- The patient's shoe stands on this part, on the footplate of a powered leg. It also covers two force sensors.
- Datum: the point of the footplate below the ankle axis, on the foot's centreline.
- Footplate: flat aluminium, 108 wide; its toe edge is 160 ahead, with corners of radius 25.
- Heel cup: side walls 100.8 apart, starting 45 ahead and running back. Its floor is 3 thick and begins 45 behind.
- Sensors: film discs, 25 across and 0.3 thick, stuck to the plate 125 ahead and 20 behind. Their tails run back and leave sideways just in front of the cup's floor.
- Load: 1,000 N on one foot at each step, and some scuffing.
- Disinfectant, street dirt.
- Same piece for both feet; 300 a year.

Shoes need grip, and the sensors need a soft layer that passes the load on. Rubber sheet does both. A flat shape at 300 a year suits a steel-rule die, with no mould.

The sheet is 3 thick, level with the heel cup's floor, so the shoe stands on one surface. It is 100 wide and drops between the cup's walls with 0.4 to spare on each side; further forward it lies 4 inside the footplate's edges. The toe end is set back by 3, with corners of radius 22 that follow the plate's 25, so that no edge overhangs to be peeled up.

At the rear it stops 39 behind the datum. That covers the rear sensor, which ends at 32.5, and leaves a gap of 6 before the cup's floor, where the sensor tails can leave. The outline is symmetrical about the centreline, so one die serves left and right. The piece is bonded to the plate.

CAD program (FreeCAD, mm):

```python
"""Insole."""

import FreeCAD as App
import Part
from FreeCAD import Vector

INSOLE_T = 3
FOOT_W = 108
TOE = -160
HEEL_FLOOR = 40


def upright_edges(shape, y):
    """The vertical edges of the insole that stand at y."""
    return [
        e for e in shape.Edges
        if abs(e.CenterOfMass.z - INSOLE_T / 2) < 0.01 and abs(e.CenterOfMass.y - y) < 0.01
    ]


half = FOOT_W / 2 - 4
insole = Part.makeBox(2 * half, HEEL_FLOOR - 1 - (TOE + 3), INSOLE_T, Vector(-half, TOE + 3, 0))
insole = insole.makeFillet(22, upright_edges(insole, TOE + 3))
insole = insole.makeFillet(3, upright_edges(insole, HEEL_FLOOR - 1))

result = insole
Part.show(result)
```
